When an arm is pushed on to a drone, its electrical plug mates by itself. Both halves of the plug need a holder inside round metal parts, one in the body's socket and one in the arm's spigot.

- Seat: a 51 mm bore that ends at a shoulder of 48 mm bore. The mating push acts toward the shoulder.
- Connector half: its body, 14 x 30, passes through the holder. Its flange lies on the open side and is held by two 2.9 x 9.5 tapping screws, 23 apart across the short side.
- A 3 mm pin, 8 long, comes in radially through the metal, 3 from the shoulder. It sets the angle: 45° from the connector's short axis, to one side on half of the arms and to the other side on the rest.
- The same piece should serve all places. 600 a year.

A disc fills the seat: 50.7 across, which leaves 0.15 for glue, and 6 thick, so that the pin enters at mid-thickness. Inside its chamfer, the rim bears on the shoulder over 0.85 mm all round. The mating push therefore goes into metal, and glue and pin only keep the disc from coming back out.

The opening is 14.6 x 30.6, with 0.3 of play on each side of the connector. Two 2.3 mm pilots take the tapping screws directly and leave 3 mm of nylon beside the opening. Two radial holes, 45° either side of the short axis, let one piece serve both hands; each arm uses one of them. The rims are chamfered by 0.5 to start in the bore.

I sinter it from PA12. It insulates, holds a tapping screw, and needs no side cores for the two slanting holes.

CAD program (build123d, mm):

```python
"""Plug carrier. Lies against a shoulder that takes the mating force; a pin in one of its two holes sets its angle in the metal part."""

from build123d import *

GLUE = 0.1  # bond line
LEAD = 0.5  # lead-in chamfer
TAPPING_PILOT = 2.3  # for a 2.9 screw in sintered nylon
PIN_L = 8
PIN_HOLE = 3.1
CARRIER_D = 51
CARRIER_T = 6
CONNECTOR = (14, 30, 22)
CONNECTOR_SCREWS = 23
KEY_ANGLE = 45


def radial(angle, radius, z):
    """A place on a round piece; its z points outward."""
    return Rot(0, 0, angle) * Pos(radius, 0, z) * Rot(0, 90, 0)


HANDED = (180 - KEY_ANGLE, 180 + KEY_ANGLE)  # a hole for either hand

with BuildPart() as carrier:
    with BuildSketch():
        Circle(CARRIER_D / 2 - 1.5 * GLUE)
        RectangleRounded(CONNECTOR[0] + 0.6, CONNECTOR[1] + 0.6, 2, mode=Mode.SUBTRACT)
        with GridLocations(CONNECTOR_SCREWS, 0, 2, 1):
            Circle(TAPPING_PILOT / 2, mode=Mode.SUBTRACT)
    extrude(amount=CARRIER_T)
    chamfer(carrier.edges().filter_by(GeomType.CIRCLE).group_by(SortBy.RADIUS)[-1], LEAD)
    with Locations(*[radial(angle, CARRIER_D / 2, CARRIER_T / 2) for angle in HANDED]):
        Hole(PIN_HOLE / 2, PIN_L - 0.5)

result = carrier.part
```
